- Needed: 3,000 a year, to close a quadcopter's GPS housing and carry the module, which comes off with it.
- Datum: rim of the tray below, z 0; craft's centre line x 0; nose −y; mm.
- Tray outline: ±10.3 wide, square rear at y −30.5, sides to y −55.2, nose bowed to y −58.2. Wall 1.3 thick.
- The tray's rear wall has two open notches, x 3.5 to 8.3 each side, 1.6 deep. Its only screw boss, for M2, is at (0,−55.7).
- Module: board 17 x 19 x 1 with a ceramic antenna 12 x 12 x 4 on top, both centred at y −42.3. It is taped by the antenna's face, which must look at the sky.
- Outdoors in full sun; knocks when the craft turns over.

The antenna needs a thin, radio-clear roof that stands sun, so I mould the cap in ASA with 1.2 mm over the ceramic. A flat lid high enough for the antenna would raise the whole outline. Instead a 1.2 mm lid follows the tray, and only a crown rises, to z = 4.0.

The crown's hollow narrows to 12.4 mm across at its ceiling. It therefore centres the 12 mm antenna sideways as it is taped in, and the board hangs 1.2 mm below the rim. The crown's sloping sides also let the cap leave a plain two-part mould.

One screw in the nose holds it. Two tabs, 4.4 mm wide and 1 mm deep, drop into the rear notches with 0.2 mm play at each end and stop it turning. They don't hook under anything, so the rear edge is held down only by the lid's own stiffness.

The part in build123d (millimetres):

```python
"""GPS cap. Heights here are the craft's: the tray's rim, the brief's z 0, lies at z 75.5."""

from build123d import *

WALL = 1.3
M2_CLEAR = 2.2
GPS_W, GPS_REAR, GPS_CORNER, GPS_NOSE, GPS_TOP, GPS_T = 10.3, -30.5, -55.2, -58.2, 75.5, 1.2
GPS_CROWN, GPS_CROWN_TOP, GPS_SCREW_Y = (8.5, -33.3, -52, -53.6), 79.5, -55.7
GPS_BEZEL = (0.5, 0.3)
SIDES = (1, -1)


def profile(points):
    """A face through (x, y) corners; a third number rounds its corner."""
    turn = sum(a[0] * b[1] - b[0] * a[1] for a, b in zip(points, [*points[1:], points[0]]))
    face = Face(Wire.make_polygon([p[:2] for p in (points if turn > 0 else points[::-1])]))
    for x, y, *radius in points:
        if radius:
            face = face.fillet_2d(radius[0], [face.vertices().sort_by_distance((x, y, 0))[0]])
    return face


def rectangle(x0, x1, y0, y1):
    return [(x0, y0), (x1, y0), (x1, y1), (x0, y1)]


def pin(at, way, d, length):
    return Solid.make_cylinder(d / 2, length, Plane(at, z_dir=way))


def shield(half_width, rear, corner, nose, by, z):
    """The GPS housing's outline, square behind and bowed in front, moved inward."""
    w, rear, corner, nose = half_width - by, rear - by, corner + 0.65 * by, nose + by
    sides = Wire.make_polygon([(w, corner, z), (w, rear, z), (-w, rear, z), (-w, corner, z)], close=False)
    return Wire([*sides.edges(), Edge.make_three_point_arc((-w, corner, z), (0, nose, z), (w, corner, z))])


GPS_PLAN = (GPS_W, GPS_REAR, GPS_CORNER, GPS_NOSE)

lid = GPS_TOP + GPS_T
with BuildPart() as cap:
    extrude(Face(shield(*GPS_PLAN, 0, GPS_TOP)), GPS_T, dir=(0, 0, 1))
    chamfer(cap.edges().group_by(Axis.Z)[-1], 0.3)
    extrude(Face(shield(*GPS_CROWN, 0, lid)), GPS_BEZEL[1], dir=(0, 0, 1))
    add(Solid.make_loft([shield(*GPS_CROWN, by, z) for by, z in ((GPS_BEZEL[0], lid), (1.3, GPS_CROWN_TOP - 0.4), (2, GPS_CROWN_TOP))], ruled=True))
    add(Solid.make_loft([shield(*GPS_CROWN, 0.7, GPS_TOP), shield(*GPS_CROWN, 2.3, GPS_CROWN_TOP - GPS_T)], ruled=True), mode=Mode.SUBTRACT)
    for s in SIDES:  # tabs in the tray's rear notches
        extrude(Plane.XY.offset(GPS_TOP - 1) * profile(rectangle(s * 3.7, s * 8.1, GPS_REAR - WALL, GPS_REAR - 0.2)), 1)
    add(pin((0, GPS_SCREW_Y, GPS_TOP), (0, 0, 1), M2_CLEAR, GPS_T), mode=Mode.SUBTRACT)

result = cap.part
```
